- Drives the roll axis of a robot's forearm from a 400 W servo: 1.27 N m rated, about three times that at peak, reversing all day.
- Datum: the motor's flange face.
- Shaft Ø14, 30 mm long, with a 5 mm wide key whose top lies 9 mm from the axis. The motor's pilot stands 3 mm proud.
- Belt: HTD 5M, 9 mm wide, running from 14.8 to 23.8 mm.
- Driven pulley: 32 teeth, 49 mm away. It has a flange on the side away from the motor. The motor must turn 1.6 times as fast.
- The belt is hung on this pulley from the shaft's end before the motor goes in.
- 400 a year.

32 / 1.6 gives 20 teeth, a pitch radius of 15.9 mm. At peak the belt pulls about 3.8 / 0.0159 = 240 N, which is light work for 6061-T6, and aluminium keeps the rotor's inertia low.

The toothed rim runs from 13 to 24 mm and holds the belt with a little room on each side. It has one flange, Ø36, on the motor's side. The driven pulley guards the belt's other edge, so the free end stays open and the belt slips on.

Behind the flange a Ø30 hub reaches back to 3.5 mm, half a millimetre clear of the pilot. The key carries the reversing torque. An M4 set screw through the hub bears on the key, which stops the pulley creeping along without marking the shaft.

It is turned, the grooves are milled and the keyway broached.

The model, in CadQuery:

```python
"""J4 motor pulley."""

import math
import cadquery as cq

LEAD = 0.5  # lead-in chamfer of seats and shaft ends
EDGE = 0.3  # chamfer of the flange and the rim

SHAFT = 14
KEY_W, KEY_H, KEY_SUNK = 5, 5, 3  # DIN 6885: width, height, depth in the shaft
KEY_TOP = SHAFT / 2 + KEY_H - KEY_SUNK

BELT_PITCH = 5
PITCH_LINE = 0.57
GROOVE_W = 3.2
GROOVE_DEPTH = 2.15

TEETH = 20
START, END = 13, 24  # where the teeth begin (at the flange) and end
UNDER = START - 1.2
FLANGE = 18
HUB_R, HUB_END = 15, 3.5
BORE_R = SHAFT / 2
SCREW_D, SCREW_Z = 4, 7.8
R = round(TEETH * BELT_PITCH / (2 * math.pi) - PITCH_LINE, 2)

# Half a section of (radius, height) corners
profile = [
    (BORE_R + LEAD, HUB_END),
    (HUB_R - LEAD, HUB_END),
    (HUB_R, HUB_END + LEAD),
    (HUB_R, UNDER),
    (FLANGE - EDGE, UNDER),
    (FLANGE, UNDER + EDGE),
    (FLANGE, START - EDGE),
    (FLANGE - EDGE, START),
    (R, START),
    (R, END - EDGE),
    (R - EDGE, END),
    (BORE_R + LEAD, END),
    (BORE_R, END - LEAD),
    (BORE_R, HUB_END + LEAD),
]
pulley = cq.Workplane("XZ").polyline(profile).close().revolve(360, (0, 0, 0), (0, 1, 0))

# The tooth spaces, open at the rim
inner, outer = R - GROOVE_DEPTH, R + 2 + GROOVE_W / 2
grooves = (
    cq.Workplane("XY", origin=(0, 0, START + 0.3))
    .polarArray((inner + outer) / 2, 0, 360, TEETH)
    .slot2D(outer - inner, GROOVE_W)
    .extrude(12)
)

# The hub's keyway to DIN 6885
keyway = cq.Workplane("XY").box(KEY_TOP + 0.3, KEY_W, 60, centered=(False, True, True))

# The set screw that bears on the hub's key
set_screw = (
    cq.Workplane("YZ", origin=(HUB_R, 0, SCREW_Z))
    .circle(SCREW_D / 2)
    .extrude(-(HUB_R - KEY_TOP))
)

result = pulley.cut(grooves).cut(keyway).cut(set_screw)
```
